This piece is the middle of one face of a twisting puzzle, under a coloured cap. Heights are from the cube's middle, along the face's axis.

- Screw: 3 mm plain shank; 7.5 mm collar with its underside at 23.5. The piece spins on it and lifts 2 mm, stopped by the collar.
- Spring, 4.6 mm wide and 8.5 long as fitted, under the collar; below it a 6 × 0.5 washer.
- Core: ends at 11.8; never touched.
- Four edge and four corner blocks: feet with tops on a sphere of 20.5 mm radius about the cube's middle, 4.7 mm or more from the axis; the spring presses the piece on them. The edges' sides stand 9.45 mm from the axis.
- Cap: seats at 25.5, 18.7 mm across four flats, 21.3 across four arcs. Its spigot is 3 long, 16.14 across flats, with a 0.23 mm pip mid-height on each. A fingernail must lift it.

Spring force is 3 to 10 N, and 70 N if prised against the collar. Oiled, indoors. Six million a year.

Everything here but the cup's four dimples is round the axis or drawn along it, so I mould it in ABS without slides. The dimples are undercuts of 0.25 mm: the cup's wall must spring outward to leave the mould's core, so the half round its outside has to open first. One stepped pin forms the 6.4 mm well and the 3.2 mm bore.

The washer's seat works out at 14.5 mm. Round the bore the floor under it is 2 mm thick and ends at 12.5, clear of the core, so the spring's force lands on the feet. The arch above them has a 20.6 mm radius and two shallow oil grooves. The cup's floor follows it, 1.3 mm thick, which keeps the wall even.

Round the well a flat at 21.5 mm meets the collar after 2 mm. They overlap in a ring of about 10.8 mm², so 70 N gives 6.5 MPa.

The cup's top 3 mm has no draft and is 16.1 mm across flats, so it grips the spigot by 0.04 mm; dimples take the pips. Two notches in the rim, on opposite arcs, let a fingernail under the cap. They are 3 mm wide, so only the nail's corner goes in, and I have not worked out the pull that frees the four pips. That is to be tried on the first mouldings; if a nail can't do it, the pips must be lower.

The part in OpenSCAD (millimetres):

```openscad
// Centre body.

$fn = 96;

SIDE = 56;
HALF = SIDE / 2;
CUT = 9.4;                  // layer planes, each side of the middle
FILM = 0.1;                 // play on sliding faces and tracks, which the springs take up
MIDDLE = CUT - FILM / 2;    // sliding faces of the middle layers
WALL = 1.05;
INSIDE_R = 0.5;
DRAFT = 1;                  // also on the edges' sides and the caps' rims
TRACK_R = 20.5;             // top of the feet
// oil grooves under a centre, in degrees from its axis
GROOVES = [17, 23];
GROOVE_R = 2;
GROOVE_DEEP = 0.15;
// the round barbs that hold the cap, as high as a mould strips
PIP_R = 1.2;
PIP = 0.25;
CAP_D = 21.3;               // across the cap's round corners
CAP_R = 2.5;                // blend from corner to flat
CAP_HIGH = 2.5;
RIM = HALF - CAP_HIGH;
CUP_WALL = 1.3;
SPIGOT = 3;
// for a fingernail or a small blade
NOTCH_WIDE = 3;
NOTCH_DEEP = 0.8;
STEM_D = 8.4;
WELL_D = 6.4;
BORE_D = 3.2;
NOSE_D = 5.6;
SEAT = 14.5;                // floor of the spring well
LIFT = 2;                   // a centre's travel against its spring
TAKE_UP = 0.7;              // stem to core, so that the spring presses the flange on the feet
ARM = 11.8;
// ISO 7092 M3
WASHER_D = 6;
WASHER_T = 0.5;
FITTED = 8.5;
COLLAR_D = 7.5;
SPRING_SEAT = SEAT + WASHER_T;
UNDER_HEAD = SPRING_SEAT + FITTED;

eps = 0.01;

// A centre's outline: four flats that drive the edges, and four arcs.
module octagon(inset = 0) {
    r = max(CAP_R - inset, 2 * INSIDE_R);
    offset(r = r)
        intersection() {
            circle(CAP_D / 2 - inset - r);
            square(2 * (MIDDLE - inset - r), center = true);
        }
}

// Half the profile of a ball's upper part, as a sector from its centre.
module ball_profile(r) {
    polygon(concat([[0, 0]], [for (a = [0:45]) r * [sin(a), cos(a)]]));
}

// One on each flat of the spigot; in the cup, their dimples.
module cap_pips() {
    for (a = [0:90:270])
        rotate(a)
            translate([MIDDLE - CUP_WALL + PIP - PIP_R, 0, RIM - SPIGOT / 2])
                sphere(PIP_R, $fn = 48);
}

// The centre's outside: cup, spherical flange and stem.
module centre_blank() {
    groove_at = TRACK_R + FILM + GROOVE_DEEP - GROOVE_R;
    stem_high = TRACK_R - SEAT + WALL;

    difference() {
        hull() {
            translate([0, 0, RIM - eps])
                linear_extrude(eps)
                    octagon();
            translate([0, 0, SEAT])
                linear_extrude(eps)
                    octagon((RIM - SEAT) * tan(DRAFT / 2));
        }
        rotate_extrude() {
            ball_profile(TRACK_R + FILM);
            for (a = GROOVES)
                translate(groove_at * [sin(a), cos(a)])
                    circle(GROOVE_R);
        }
    }
    // stem
    translate([0, 0, TRACK_R - stem_high])
        cylinder(
            h = stem_high,
            r1 = STEM_D / 2 - stem_high * tan(DRAFT / 2),
            r2 = STEM_D / 2
        );
    // nose
    translate([0, 0, ARM + TAKE_UP])
        cylinder(h = SEAT - ARM, d = NOSE_D);
    // top
    translate([0, 0, TRACK_R])
        cylinder(h = WALL, d = WELL_D);
}

module cup() {
    difference() {
        hull() {
            translate([0, 0, RIM - SPIGOT])
                linear_extrude(SPIGOT + eps)
                    octagon(CUP_WALL);
            translate([0, 0, SEAT - SPIGOT])
                linear_extrude(eps)
                    octagon(CUP_WALL + (RIM - SEAT) * tan(DRAFT));
        }
        rotate_extrude()
            ball_profile(TRACK_R + FILM + CUP_WALL);
    }
    // this floor meets the screw's collar at full lift
    translate([0, 0, UNDER_HEAD - LIFT])
        cylinder(h = LIFT, r = COLLAR_D / 2 + WALL);
}

module well() {
    r = (WELL_D - WASHER_D) / 2;
    low = WELL_D / 2;
    high = low + FITTED * tan(DRAFT / 2);
    rotate_extrude()
        intersection() {
            offset(r = r)
                offset(delta = -r)
                    polygon([
                        [-low, SEAT],
                        [low, SEAT],
                        [high, SEAT + FITTED],
                        [-high, SEAT + FITTED]
                    ]);
            square([WELL_D, HALF]);
        }
}

module bore() {
    cylinder(h = HALF, d = BORE_D);
}

module notch() {
    rotate(45)
        translate([-SIDE / 2, -NOTCH_WIDE / 2, RIM - NOTCH_DEEP])
            cube([SIDE, NOTCH_WIDE, NOTCH_DEEP + eps]);
}

module body() {
    difference() {
        centre_blank();
        cup();
        cap_pips();
        well();
        bore();
        notch();
    }
}

body();
```
